Close the rear of a sealed outdoor inverter, 20,000 a year. x runs from the middle, z up. The side band is 2 mm aluminium 5052, 415 wide, z 3.5 to 654.5, corners R18.5; the joint is watertight. A heat sink behind, 364 x 308 about z 367, must touch parts inside over 325 x 268. Its M4 screws: x ±174, z 222 to 512 by 58; x ±35, ±105, z 222, 512. Grommets in 20 mm holes: z 590, x 0 to ±132 by 44. M16 socket: (100, 100). M5 fixings: air duct x ±194.5, z 215, 410, 605, which carry 330 N; choke box x ±60, ±150, z 541, 639; earth (145, 36.5), (-50, 160). M4 fixings: x -130, 27, 170, z 55, 156; (±174, 572); (±52, 620); (86, 160), (158, 160). Board supports M4, 7.1 mm barrels: z 573, x ±154, ±66, 22.

The joint to the band must be watertight, so I weld it and take the band's own alloy and thickness: 5052, 2 mm, cut to the same 415 x 651 outline with R18.5 corners.

The window is 330 x 272. It clears the 325 x 268 contact area and leaves the sink's edge a seat 17 to 18 mm wide for a gasket. Its corners are R5.

The M5 and M4 fixings become press-in studs in 5 and 4 mm holes, so each joint is tightened from one side. The six for the duct share 330 N, 55 N each. The sink's twenty screws get 5 mm holes, because a pattern 348 mm wide needs some play. The socket's hole is 16.3 mm.

Everything is flat, so one die pierces the window and all 61 holes and blanks the outline in a single stroke; 20,000 a year pays for it. Powder coating follows the welding, with the earth seats and all threads masked.

CAD program (FreeCAD, mm):

```python
"""Tub back, drawn flat as seen from the front: y is the brief's z, and z runs from the rear face toward the front."""

import FreeCAD as App
import Part
from FreeCAD import Vector

SHEET = 2  # thickness, the same as the side band's
WIDE = {3: 4, 4: 5, 5: 6}  # clearance holes across bends and in long patterns
STANDOFF_D = {3: 4.2, 4: 7.1}
PANEL_PLAY = 0.3  # of glands and other fittings in their holes
WIDTH = 422
HEIGHT = 658
CORNER = 22
TUB_INSET = 3.5
TUB_W, TUB_H, TUB_R = WIDTH - 2 * TUB_INSET, HEIGHT - 2 * TUB_INSET, CORNER - TUB_INSET
SHROUD_STUDS = [(s * 194.5, z) for s in (-1, 1) for z in (215, 410, 605)]
FAN_SOCKET = (100, 100)
FAN_SOCKET_THREAD = 16
INNER_FAN_Z = 635
FAN_BRACKET_STUDS = [(s * 52, INNER_FAN_Z - 15) for s in (-1, 1)]
SINK_Z = 367
WINDOW_W, WINDOW_H, WINDOW_R = 330, 272, 5
SINK_SIDE_HOLES = [(s * 174, SINK_Z + (k - 2.5) * 58) for k in range(6) for s in (-1, 1)]
SINK_HOLES = SINK_SIDE_HOLES + [(x, z) for x in (-105, -35, 35, 105) for z in (SINK_SIDE_HOLES[0][1], SINK_SIDE_HOLES[-1][1])]
BOX_Z = 590
BOX_STUDS = [(x, BOX_Z + s * 49) for x in (-150, -60, 60, 150) for s in (-1, 1)]
STAGES, CHOKE_PITCH = ("PV1", "PV2", "BB", "BAL", "L1", "L2", "L3"), 44  # two PV boosts, buck-boost, neutral balancer, three phases
CHOKE_X = [(k - 3) * CHOKE_PITCH for k in range(len(STAGES))]
GROMMET_HOLE = 20
POWER_STANDOFFS = [(k * CHOKE_PITCH, 573) for k in (-3.5, -1.5, 0.5, 1.5, 3.5)]
TANK = (122, 160)
TANK_STUDS = [(TANK[0] + s * 72 / 2, TANK[1]) for s in (-1, 1)]
TOP_PILLARS = [(s * 174, 572) for s in (-1, 1)]
BAY_PILLARS = [(x, z) for x in (-130, 27, 170) for z in (55, 156)]
BOND_STUDS = [(145, 36.5), (-50, 160)]
BACK_HOLES = {
    WIDE[4]: SINK_HOLES,
    STANDOFF_D[4]: POWER_STANDOFFS,
    GROMMET_HOLE: [(x, BOX_Z) for x in CHOKE_X],
    FAN_SOCKET_THREAD + PANEL_PLAY: [FAN_SOCKET],
}
SHORT_STUDS = BAY_PILLARS + TOP_PILLARS + FAN_BRACKET_STUDS
BACK_STUDS = {5: SHROUD_STUDS + BOX_STUDS + BOND_STUDS, 4: SHORT_STUDS + TANK_STUDS}


def rounded_plate(width, height, radius, y):
    """Plate of sheet thickness with rounded corners, centred on (0, y)."""
    plate = Part.makeBox(width, height, SHEET, Vector(-width / 2, y - height / 2, 0))
    corners = [e for e in plate.Edges if e.BoundBox.ZLength > SHEET / 2]
    return plate.makeFillet(radius, corners)


back = rounded_plate(TUB_W, TUB_H, TUB_R, HEIGHT / 2)
cutters = [rounded_plate(WINDOW_W, WINDOW_H, WINDOW_R, SINK_Z)]
for d, places in [*BACK_HOLES.items(), *BACK_STUDS.items()]:
    for x, y in places:
        cutters.append(Part.makeCylinder(d / 2, SHEET, Vector(x, y, 0)))

result = back.cut(cutters)
Part.show(result)
```
